The copper in a motor's slots must be kept off the earthed iron. The winding runs from a 310 V supply, which braking can lift to 390 V, and may reach 120 °C; it is varnished afterwards.

Take x outwards from the motor's axis along the slot's middle. The slot reaches from x = 32, where it is 9.38 wide, to x = 45, where it is 16.35 wide, with straight flanks and 0.5 mm corners. Its 3 mm mouth opens towards the axis and must stay free for the winding needle. The iron is 90 long, and a moulded insulator 2 mm thick, with the same opening 0.2 larger all round, lies on each end. A separate strip closes the mouth later. Every tenth of a millimetre taken here is lost to copper. 240,000 a year.

The liner covers the slot's bottom and both flanks and leaves the mouth open. It is 0.35 mm polyester film: thin enough to spare the copper, and even at 390 V it sees only 1.1 kV/mm. Polyester stands the 120 °C, with little in hand.

A plain rectangle is cut on a steel-rule die and folded warm over a former, so there is no scrap between blanks of odd shape. Two folds with a 0.35 mm inner radius make a channel that widens with the slot; the outer radius of 0.7 clears the iron's 0.5 mm corners. It lies 0.02 mm off the iron.

It is 93 mm long, so 1.5 mm stands out at each end. That carries the film into the end insulators and covers the joint where wire could otherwise touch the stack's edge. The flanks end near x = 32.3, just under the tooth tips.

The part in CadQuery (millimetres):

```python
"""Slot liner. Insulating film, folded into a channel that lines the bottom and both flanks of a slot."""

import math
import cadquery as cq

SLOTS = 12
SHEET_T = 0.5
SHEETS = 180
STACK_L = SHEET_T * SHEETS
TOOTH_W = 7.5
SLOT_TOP = 32
SLOT_BOTTOM = 45
LINER_T = 0.35
LINER_OVER = 1.5
FILM_PLAY = 0.02


def tan(degrees):
    return math.tan(math.radians(degrees))


def rounding(corner, radius):
    """Start, middle and end of the arc that rounds a corner between the bottom and a flank."""
    x, y = corner
    flank = math.pi / SLOTS
    half = (math.pi / 2 - flank) / 2
    reach = radius / math.tan(half)
    return [
        (x, y - reach),
        (x - radius + radius * math.sin(half), y - reach + radius * math.cos(half)),
        (x - reach * math.cos(flank), y - reach * math.sin(flank)),
    ]


def slot_half(along, inset=0):
    """Half the width of a stator slot, at that distance from the axis."""
    return along * tan(180 / SLOTS) - (TOOTH_W / 2 + inset) / math.cos(math.pi / SLOTS)


LINER_LIP, LINER_L, LINER_BEND, LINER_INSIDE = SLOT_TOP + 0.3, STACK_L + 2 * LINER_OVER, LINER_T, FILM_PLAY + LINER_T


def liner_wall(inset):
    """The lip and the corner of one flank of the liner, so far from the iron."""
    lip = LINER_LIP + inset * math.sin(math.pi / SLOTS)
    return [(x, slot_half(x, inset)) for x in (lip, SLOT_BOTTOM - inset)]


outer_lip, outer_corner = liner_wall(FILM_PLAY)
inner_lip, inner_corner = liner_wall(LINER_INSIDE)
outer_start, outer_middle, outer_end = rounding(outer_corner, LINER_BEND + LINER_T)
inner_start, inner_middle, inner_end = rounding(inner_corner, LINER_BEND)

# one half of the channel, then its mirror image
liner = (
    cq.Workplane("XY")
    .moveTo(outer_corner[0], 0)
    .lineTo(*outer_start)
    .threePointArc(outer_middle, outer_end)
    .lineTo(*outer_lip)
    .lineTo(*inner_lip)
    .lineTo(*inner_end)
    .threePointArc(inner_middle, inner_start)
    .lineTo(inner_corner[0], 0)
    .close()
    .extrude(LINER_L)
    .mirror("XZ", union=True)
)

result = liner
```
